This plate joins a take-out robot's traverse guides to its crosswise frame and holds the traverse drive. With z = 0 on the guide blocks' tops, four blocks (48 x 83, M6 threads 35 square) sit at x = 71.5 and 273.5, y = ±55; two extrusions, 40 wide with 12 mm floors, lie on top along y at x = 85 and 325, carrying 38 kg at y = -913 and 28 kg at y = -710; the reducer's axis is (172.5, 17.6), its flange 26 above the middle of a 25 mm belt at z = -1, and two 40 mm rollers with 46 mm flanges turn at (110.5, -2.5) and (234.5, -2.5). An arm needs x = 120 to 290 free beyond y = -145, and 40 mm buffers at y = 10, z = 1 hit the ends x = 30 and 345 with 130 J in 16 mm; 400 a year. The reducer has a 60 mm pilot and four M6 threads on a 70 mm circle; its pulley is 80 mm across, with a 34 mm hub. As the buffer at x = 345 gives, a belt clamp at y = -43 to -12 comes 17 mm inside that end. The plate also holds two M8 switches at (282, 14) and (282, -7), a cable chain's bracket on top by M5 screws at (274, 56) and (274, 79), and a grease block on the end x = 345 by M4 screws at y = -84 and -60, z = 13.

The belt sets the thickness. Its middle is at z = -1 and the reducer's flange 26 above it, so the top face is at z = 25. Aluminium 6061 plate keeps this moving part light; it is milled.

From below, a lane and a wheel pocket 15 deep take belt, pulley and rollers. The remaining 10 mm carries the reducer and the rollers' M8 threads.

Shoulders 2 mm high stand along the blocks' outer edges. They are cut in the same set-up as the seats, so the blocks line up when pushed against them.

The front reaches to y = -158 under both extrusions, with a bay between for the arm. Three M8 screws hold each extrusion. The arms load the rear one, 181 mm from the front edge, with about 1.2 kN. Two 10 mm dowels, 175 apart, set each extrusion's direction.

A buffer pushes with 8 kN on average, and nearly half its face lies below the plate. M8 threads at both ends take strikers that cover that half.

The model, in FreeCAD:

```python
"""Carriage plate."""

import math
import FreeCAD as App
import Part
from FreeCAD import Vector

UP = Vector(0, 0, 1)
DOWN = Vector(0, 0, -1)
LEFT = Vector(-1, 0, 0)
BOTH = (-1, 1)
PITCH = {3: 0.5, 4: 0.7, 5: 0.8, 6: 1.0, 8: 1.25}
CLEAR = {3: 3.4, 4: 4.5, 5: 5.5, 6: 6.6, 8: 9.0}
SINK_D = {4: 8, 5: 10, 6: 11, 8: 15}
PIN_PRESS = 0.02
GUIDE = {25: (23, 18, 48, 83, 33, 7, 35, 6), 20: (20, 15.5, 42, 69, 28, 6, 32, 5)}
SHOULDER_H, SHOULDER_W = 2, 4  # the reference edges that rails and blocks are pushed against
REDUCER = {80: (100, 60, 70, 6, 20, 40, 6, 25, 6), 60: (71, 40, 52, 5, 14, 35, 5, 22, 5)}
PILOT_H = 3
PILOT_PLAY = 0.05
MOUNT_T = 10
MOUNT_SINK = 5
BELT_PITCH = 8
PITCH_LINE = 0.686
TRAVERSE_TEETH = 32
PULLEY_HUB_D = 34
IDLER_D = 40
WRAP_IDLER = (IDLER_D, 29, 46, "6002", 27, 1.5, 8)
TRAVERSE_RAIL_Y = 55
END_STOP_Y = 10
SPAN_Y = -22.5  # the back of the traverse belt
CARRIAGE_T, CARRIAGE_Y, CARRIAGE_LEFT, CARRIAGE_STEP_Y, CARRIAGE_SINK = 25, (-158, 88), 30, -82, 7
CARRIAGE_BLOCKS = [(x, j * TRAVERSE_RAIL_Y) for x in (71.5, 273.5) for j in BOTH]
ARM_BAY, CLAMP_BAY = ((112, 298), -135), (316, (-46, -9))  # room for the runner arm and for the far belt clamp while a buffer gives
GREASER_SCREWS = [(-84, 13), (-60, 13)]
TRAVERSE_STRIKER_SCREWS = (-11, -31)
TRAVERSE_PULLEY_X, TRAVERSE_IDLER_HALF = 172.5, 62
TRAVERSE_SWITCH, ZONE_SWITCH = (282, 14), (282, -7)
HANGER_SCREWS = [(274, 56), (274, 79)]
FRAME_X = (65, 345)
FRAME_W = 40
FRAME_RAILS = (FRAME_X[0] + FRAME_W / 2, FRAME_X[1] - FRAME_W / 2)
FRAME_SCREWS = (-140, -100, 23)
FRAME_SINK = 10
FRAME_DOWELS = (-120, 55)
DOWEL_D = 10


def square(half, centre=(0, 0)):
    return [(centre[0] + i * half, centre[1] + j * half) for i in BOTH for j in BOTH]


def bolt_circle(d, centre=(0, 0)):
    return square(d / 2 * math.sqrt(0.5), centre)


def rectangle(u, v, r):
    return [(u[0], v[0], r), (u[1], v[0], r), (u[1], v[1], r), (u[0], v[1], r)]


def level(points, z):
    return [(x, y, z) for x, y in points]


def block(x, y, z):
    return Part.makeBox(x[1] - x[0], y[1] - y[0], z[1] - z[0], Vector(x[0], y[0], z[0]))


def drill(part, points, way, d, depth):
    return part.cut([Part.makeCylinder(d / 2, depth, Vector(*p), way) for p in points])


def tap(part, points, way, size, depth, blind=False):
    """Tapped holes; a blind one is drilled three pitches deeper."""
    part = drill(part, points, way, size, depth)
    if blind:
        part = drill(part, points, way, size - PITCH[size], depth + 3 * PITCH[size])
    return part


def clear(part, points, way, size, depth, sink=0):
    """Clearance holes for screws, counterbored by sink."""
    part = drill(part, points, way, CLEAR[size], depth)
    if sink:
        part = drill(part, points, way, SINK_D[size], sink)
    return part


def outline(corners, z):
    """A face at height z through corners (x, y, radius)."""
    points, marks = [Vector(c[0], c[1], z) for c in corners], []
    for k, (corner, p) in enumerate(zip(corners, points)):
        r = corner[2]
        back, on = (points[k - 1] - p).normalize(), (points[(k + 1) % len(points)] - p).normalize()
        half = back.getAngle(on) / 2
        leg = r / math.tan(half)
        marks.append((p + back * leg, p + (back + on).normalize() * (r / math.sin(half) - r), p + on * leg))
    edges = []
    for mark, following in zip(marks, marks[1:] + marks[:1]):
        edges.append(Part.Arc(*mark).toShape())
        edges.append(Part.LineSegment(mark[-1], following[0]).toShape())
    return Part.Face(Part.Wire(edges))


def prism(corners, span):
    """An outline extruded along Z."""
    return outline(corners, span[0]).extrude(UP * (span[1] - span[0]))


def block_holes(size, centres):
    return [p for centre in centres for p in square(GUIDE[size][6] / 2, centre)]


def pulley_radius(teeth):
    return teeth * BELT_PITCH / math.tau - PITCH_LINE


def reducer_seat(part, size, face, way, bore):
    """Pilot recess, shaft hole and sunk screws for a reducer that stands on face; way points up or down into the plate."""
    pilot, circle, screw = REDUCER[size][1:4]
    part = drill(part, [face], way, pilot + PILOT_PLAY, PILOT_H + 0.5)
    part = drill(part, [face], way, bore, MOUNT_T)
    screws = level(bolt_circle(circle, face[:2]), face[2] + way.z * MOUNT_T)
    return clear(part, screws, way * -1, screw, MOUNT_T, MOUNT_SINK)


TRAVERSE_PULLEY = (TRAVERSE_PULLEY_X, SPAN_Y + pulley_radius(TRAVERSE_TEETH))
TRAVERSE_IDLERS = [(TRAVERSE_PULLEY_X + i * TRAVERSE_IDLER_HALF, SPAN_Y + IDLER_D / 2) for i in BOTH]
CARRIAGE_ENDS = (CARRIAGE_LEFT, FRAME_X[1])

depth, (x, y) = CARRIAGE_T - MOUNT_T, TRAVERSE_PULLEY
lane, room = (SPAN_Y - 7, SPAN_Y + 6.5), WRAP_IDLER[2] / 2 + 2
reach, edge = TRAVERSE_IDLER_HALF + room, TRAVERSE_RAIL_Y + GUIDE[25][2] / 2
(left, right), (front, back), ((a, b), bay), (notch, (c, d)) = FRAME_X, CARRIAGE_Y, ARM_BAY, CLAMP_BAY

plate = prism([(left, front, 3), (a, front, 3), (a, bay, 10), (b, bay, 10), (b, front, 3), (right, front, 3), (right, c, 1), (notch, c, 9), (notch, d, 9), (right, d, 1),
               (right, back, 3), (CARRIAGE_LEFT, back, 3), (CARRIAGE_LEFT, CARRIAGE_STEP_Y, 3), (left, CARRIAGE_STEP_Y, 12)], (0, CARRIAGE_T))
for span in ((-edge - SHOULDER_W, -edge), (edge, edge + SHOULDER_W)):
    plate = plate.fuse(block((CARRIAGE_BLOCKS[0][0], CARRIAGE_BLOCKS[-1][0] + 30), span, (-SHOULDER_H, 0)))
plate = plate.removeSplitter()
plate = plate.cut(block((CARRIAGE_LEFT, FRAME_X[1]), lane, (0, depth)))  # the belt's lane, and the pocket of the three wheels
plate = plate.cut(prism(rectangle((x - reach, x + reach), (lane[0], TRAVERSE_IDLERS[0][1] + room), room), (0, depth))).removeSplitter()
plate = drill(plate, [(x, y, 0)], UP, 2 * pulley_radius(TRAVERSE_TEETH) + 12, depth).removeSplitter()
plate = reducer_seat(plate, 80, (x, y, CARRIAGE_T), DOWN, PULLEY_HUB_D + 4)
plate = tap(plate, level(TRAVERSE_IDLERS, CARRIAGE_T), DOWN, 8, MOUNT_T)
plate = tap(plate, level([TRAVERSE_SWITCH, ZONE_SWITCH], CARRIAGE_T), DOWN, 8, CARRIAGE_T)
plate = tap(plate, [(right, *p) for p in GREASER_SCREWS], LEFT, 4, 9.5, blind=True)
plate = tap(plate, level(HANGER_SCREWS, CARRIAGE_T), DOWN, 5, 12, blind=True)
plate = tap(plate, [(end + i * s, END_STOP_Y, 0) for end, i in zip(CARRIAGE_ENDS, (-1, 1)) for s in TRAVERSE_STRIKER_SCREWS], UP, 8, 15.5, blind=True)
plate = clear(plate, level(block_holes(25, CARRIAGE_BLOCKS), CARRIAGE_T), DOWN, 6, CARRIAGE_T, CARRIAGE_SINK)
plate = clear(plate, [(x, y, 0) for x in FRAME_RAILS for y in FRAME_SCREWS], UP, 8, CARRIAGE_T, FRAME_SINK)
plate = drill(plate, [(x, y, 0) for x in FRAME_RAILS for y in FRAME_DOWELS], UP, DOWEL_D - PIN_PRESS, CARRIAGE_T)

result = plate.removeSplitter()
Part.show(result)
```
